This frame hangs a nodding camera head on its neck post and carries the tilt motor. With the tilt axis at the post's middle as datum (x left, y up, z forward), it is screwed to four head bosses ending at z 37, at (±22, -17) and (±38, 15), and holds a motor whose face is at x 16, with ears at y 6.5, z ±15.5; the post is 7 mm wide, from z -2 to 8, with an 11 mm knuckle, an 8 mm pivot out to x -7.5, and an 8.6 mm shaft socket out to x 14.3 with a spring 11.6 mm across round it. Two leads, 2.2 and 1.8 mm thick, rise from the post's top, and a circuit board at z 35.4 to 37 reaches down to y 12 between x -32 and 32. Allow for 45 degrees of upward nod, the clock's lead with a 6.8 x 4.5 mm plug passing at x -29, y -1.8, fitting from above over the finished post, up to 40 N on the axis from slaps and forced stops, and 60,000 pieces a year.

The axis lies 37 mm behind the screws, so the frame is a deep box on a plate. The plate is 2 mm thick. Four gussets, 10 mm high, fall from the box's corners toward the screws and carry the bending there.

Two cheeks run back past the post. The right one has an 8.4 mm bore for the pivot. The left one is open from below, 12.6 mm wide, so the shaft socket slides in as the frame is lowered, and the spring follows from the side. The pocket is wide enough to lower the frame about 4 mm off centre, clear of the pivot, and then shift it on.

Webs join the cheeks above and below, but end at z 15 so that the post can swing below and its leads can rise above. Their ends are rounded to R3 where the fork would otherwise start a crack. Two bosses carry the motor's ears. It is moulded in ABS, with slides from both sides for the bosses and the bearing.

The part in CadQuery (millimetres):

```python
"""Tilt frame. Carries the tilt motor on one cheek and the bearing for the post's pivot in the other."""

import math
import cadquery as cq

DRAFT = 0.5
ROOT_R = 0.5
PLAY = 0.2
SMALL, LARGE = 2.2, 2.9  # tapping screws
PILOT, CLEAR, BOSS = {SMALL: 1.7, LARGE: 2.3}, {SMALL: 2.4, LARGE: 3.2}, {SMALL: 4.4, LARGE: 5.8}
RIB = 1.4
CAN_OFFSET = 6.5
EAR_SPAN = 31
MOTOR_EARS = [(-EAR_SPAN / 2, CAN_OFFSET), (EAR_SPAN / 2, CAN_OFFSET)]
PIVOT_D = 8
PIVOT_END = 7.5
TILT_MOTOR_X = 16
SPRING_WIRE = 1
SPRING_R = 5.3
FRAME_Z, FRAME_T, FRAME_HOLES = 37, 2, [(-22, -17), (22, -17), (-38, 15), (38, 15)]
FRAME_OUTLINE = [(17, -13), (17, -21), (26, -21), (41.5, 6), (41.5, 19), (34, 19), (34, 11)]
BOX_X, BOX_Y, BOX_END, WEB_END, WEB_R, CHEEK_T = (-3.45, 8.2), (-6, 8.4), -19.5, 15, 3, 2.6
GUSSET_H, GUSSET_TOE, GUSSET_Y = 10, 0.8, 9.5  # four gussets run from the corners of the frame's box to its screws
GUSSETS = [((-5.5, GUSSET_Y), (-39, GUSSET_Y + 0.2)), ((9.5, GUSSET_Y), (39, GUSSET_Y + 0.2)), ((-5.5, -6.8), (-20, -13)), ((9.5, -6.8), (20, -13))]


def slope(degrees):
    return math.tan(math.radians(degrees))


def symmetric(half):
    """An outline from the corners of its half on +X."""
    return half + [(-x, y) for x, y in reversed(half)]


def opening(x0, x1, y0, y1, top):
    """A room of the given size at its top, which widens down past the end of the frame's box."""
    bottom = BOX_END - 1
    growth = 2 * (top - bottom) * slope(DRAFT)
    return (
        cq.Workplane("XY", origin=((x0 + x1) / 2, (y0 + y1) / 2, bottom))
        .rect(x1 - x0 + growth, y1 - y0 + growth)
        .extrude(top - bottom, taper=DRAFT)
    )


def peg(d, z0, z1, angle=DRAFT):
    """A round boss or pin that is d across at its tip z1 and grows toward its root z0."""
    length = abs(z1 - z0)
    return cq.Solid.makeCone(d / 2 + length * slope(angle), d / 2, length, cq.Vector(0, 0, z0), cq.Vector(0, 0, z1 - z0))


def gusset(start, end, wall, height):
    """A rib under a wall, with a rounded foot, that falls from its full height at start to a low toe at end."""
    run = cq.Vector(*end) - cq.Vector(*start)
    length = run.Length
    foot = RIB / 2 + ROOT_R + 0.02
    blade = (
        cq.Workplane("YZ")
        .polyline(symmetric([(foot, -0.1), (foot, 0), (RIB / 2, 0), (RIB / 2 - height * slope(DRAFT), height)]))
        .close()
        .extrude(length)
        .edges("|X")
        .edges(cq.selectors.BoxSelector((-1, -0.8, -0.05), (length + 1, 0.8, 0.05)))
        .fillet(ROOT_R)
    )
    side = (
        cq.Workplane("XZ")
        .polyline([(0, -1), (0, height), (length, GUSSET_TOE), (length, -1)])
        .close()
        .extrude(5, both=True)
    )
    place = cq.Plane(origin=(*start, wall), xDir=run, normal=(0, 0, -1))
    return cq.Workplane(obj=blade.intersect(side).val().moved(place.location))


TILT_MOTOR = cq.Plane(origin=(TILT_MOTOR_X, 0, 0), xDir=(0, 0, 1), normal=(-1, 0, 0))


def at_ears(solid):
    return cq.Workplane(TILT_MOTOR).pushPoints(MOTOR_EARS).eachpoint(lambda at: solid.moved(at), True)


# The room between the frame's cheeks, which widens toward the back
under = FRAME_Z - FRAME_T
pocket = opening(*BOX_X, *BOX_Y, under).edges("not <Z").fillet(ROOT_R + 0.1)

# The gap between the cheeks behind the webs, which end in round corners
fork = opening(BOX_X[0] - 0.2, BOX_X[1] + 0.2, -20, 20, WEB_END).edges(">Z and |Y").fillet(WEB_R)

x0, x1 = BOX_X[0] - CHEEK_T - 1, BOX_X[1] + CHEEK_T
y0, y1 = BOX_Y[0] - 2, BOX_Y[1] + 2.4
frame = (
    cq.Workplane("XY", origin=((x0 + x1) / 2, (y0 + y1) / 2, under))
    .rect(x1 - x0, y1 - y0)
    .extrude(BOX_END - under, taper=DRAFT)
    .cut(pocket)
    .cut(fork)
    .cut(cq.Workplane("XY").box(10, 40, -PIVOT_D - BOX_END + 1, centered=False).translate((-10, -20, BOX_END - 1)))
)

plate = (
    cq.Workplane("XY", origin=(0, 0, under))
    .polyline(symmetric(FRAME_OUTLINE))
    .close()
    .extrude(FRAME_T)
    .edges("|Z")
    .fillet(2)
)
screw_holes = cq.Workplane("XY", origin=(0, 0, under)).pushPoints(FRAME_HOLES).circle(CLEAR[LARGE] / 2).extrude(FRAME_T)
# way for the clock's lead
window = cq.Workplane("XY", origin=(-22.5, 0, under)).rect(19, 13).extrude(FRAME_T).edges("|Z").fillet(3)

frame = (
    frame.union(plate.cut(screw_holes).cut(window))
    .edges(cq.selectors.BoxSelector((-12, -9, under - 0.01), (12, 9, under + 0.01)))
    .filter(lambda e: e.Length() > 15)
    .fillet(ROOT_R)
)
for start, end in GUSSETS:
    frame = frame.union(gusset(start, end, under, GUSSET_H))

frame = frame.cut(cq.Workplane("YZ", origin=(-PIVOT_END, 0, 0)).circle(PIVOT_D / 2 + PLAY).extrude(PIVOT_END))

# The motor's bosses, and the cored holes for its tapping screws with their lead-in
depth = TILT_MOTOR_X - BOX_X[1]
frame = (
    frame.union(at_ears(peg(BOSS[LARGE], depth - 1, 0)))
    .cut(at_ears(peg(PILOT[LARGE] + 0.1 - 2 * depth * slope(DRAFT), 0, depth)))
    .cut(at_ears(peg(PILOT[LARGE], 0, 0.3, 45)))
)

# the post's socket comes in from below, the spring from the side
spring_d = 2 * SPRING_R + SPRING_WIRE + 1
slot = cq.Workplane("YZ", origin=(BOX_X[1] - 1, -10, 0)).slot2D(20 + spring_d, spring_d).extrude(CHEEK_T + 2)

result = frame.cut(slot)
```
